During finger exercise the patient's palm is strapped to a bar that hangs from the hub of a turning arm. The bar must swing freely, so that the hand keeps its attitude while the arm goes round.

Distances x run outward from the end of the arm's hub, along the swing axis.
- Bearings: dry bushes of 6 mm bore, from x 4 to 18, in a collar that is closed at x 2. They can be pressed in with the bar already through them.
- Behind them, from x 2 to 4, a 7.2 mm recess is free for whatever keeps the bar in.
- The palm's line is parallel to the axis and 17 mm from it.
- On that line sit two strap holders, 6 mm bore and 5 mm long, at x 37 and 116, a 67 mm foam sleeve between them, and a rubber ring at x 122.
- Worst load: 125 N across the bar at x 76.5.
- Skin contact, daily wiping.
- 400 needed a year.

At the mouth of the bushes the bending moment is 125 N × 58.5 mm = 7.3 N m, which is about 350 MPa in a 6 mm rod. The first bend governs: it starts 1 mm further out, still with 7.2 N m, and its radius of only 6.5 mm raises the stress on its inside 1.53 times, to about 530 MPa. Annealed 304 yields near 210 MPa, hardened 420 above 1000 MPa. The bar is therefore bent from annealed 420 stainless rod, then hardened and polished.

Two bends of 6.5 mm radius, with a slope of 70° between them, make the 17 mm offset in little length. The first begins at x 19, just outside the bushes. The second ends at x 34.2, just before the first strap holder. The bar runs on to x 135, past the rubber ring.

The journal is ground to 5.95 mm for a free swing. A round groove at x 3.5, 5.2 mm across at its bottom, takes a wire snap ring behind the bushes. The bending moment is small there, so the groove does not weaken the bar where it matters. The ring can't be reached once the bushes are seated, so both bushes and then the ring go on the bar first, and the collar is pressed over them. The ends are chamfered by 0.5 mm.

The model, in build123d:

```python
"""Palm bar. x is the brief's; y is 0 on the palm's line and 17 on the swing axis."""

import math
from build123d import *

LEAD_IN = 0.5  # chamfer of the bar's ends
BAR_D = 6
PALM_COLLAR_LEN = 17
PALM_BUSH_D, PALM_BUSH_LENS, PALM_FLANGE = 8, (8, 6), (12, 1)  # the front one has a flange
PALM_SEAT = PALM_COLLAR_LEN + PALM_FLANGE[1] - sum(PALM_BUSH_LENS)
PALM_RELIEF, PALM_FLOAT = (7.2, 2), 0.1  # behind the bushes; it is too narrow for the snap ring to leave its groove
SNAP_GROOVE = 5.2
SNAP_GROOVE_R = 0.5
SNAP_AT = PALM_SEAT - SNAP_GROOVE_R
PALM_JOURNAL, PALM_JOURNAL_END = BAR_D - 0.05, PALM_COLLAR_LEN + PALM_FLANGE[1]  # ground
PALM_DROP, PALM_BEND, PALM_SLANT, PALM_KNEE, PALM_LEN = 17, 6.5, 70, 23.5, 135


def tan(degrees):
    return math.tan(math.radians(degrees))


def at(origin, toward, x=None):
    """A place whose z axis points the given way."""
    return Location(Plane(origin=origin, x_dir=x, z_dir=toward))


def round_step(diameter, start, end, mode=Mode.ADD):
    with Locations((0, 0, (start + end) / 2)):
        Cylinder(diameter / 2, abs(end - start), mode=mode)


def rims(part, *places):
    """The circular edges about the z axis at each (diameter, z)."""
    rounds = part.edges().filter_by(GeomType.CIRCLE)
    return [e for d, z in places for e in rounds if abs(e.radius - d / 2) < 0.001 and (e.arc_center - (0, 0, z)).length < 0.001]


def rod_path(corners):
    """The middle line of a bent rod through (x, y, radius) corners."""
    with BuildLine() as path:
        FilletPolyline(*[corner[:2] for corner in corners], radius=[corner[2] for corner in corners[1:-1]])
    return path.wire()


def swept_round(path, diameter):
    with BuildPart() as rod:
        with BuildSketch(Plane(origin=path @ 0, z_dir=path % 0)):
            Circle(diameter / 2)
        sweep(path=path)
    return rod.part


BAR_FIT = BAR_D - 0.04  # rod, as polished
PALM_CRANK = [(PALM_RELIEF[1] + PALM_FLOAT, PALM_DROP), (PALM_KNEE, PALM_DROP, PALM_BEND), (PALM_KNEE + PALM_DROP / tan(PALM_SLANT), 0, PALM_BEND), (PALM_LEN, 0)]


def make_ring(inside, outside, length):
    with BuildPart() as part:
        round_step(outside, 0, length)
        Hole(inside / 2)
        chamfer(rims(part, (outside, 0), (outside, length)), min(0.3, length / 5))
    return part.part


with BuildPart() as part:
    add(swept_round(rod_path(PALM_CRANK), BAR_FIT))
    chamfer([e for face in part.faces().filter_by(GeomType.PLANE) for e in face.edges()], LEAD_IN)
    with Locations(at((0, PALM_DROP, 0), (1, 0, 0))):
        add(make_ring(PALM_JOURNAL, PALM_BUSH_D, PALM_JOURNAL_END), mode=Mode.SUBTRACT)
        with Locations((0, 0, SNAP_AT)):  # for the snap ring
            Torus(SNAP_GROOVE / 2 + SNAP_GROOVE_R, SNAP_GROOVE_R, mode=Mode.SUBTRACT)

result = part.part
```
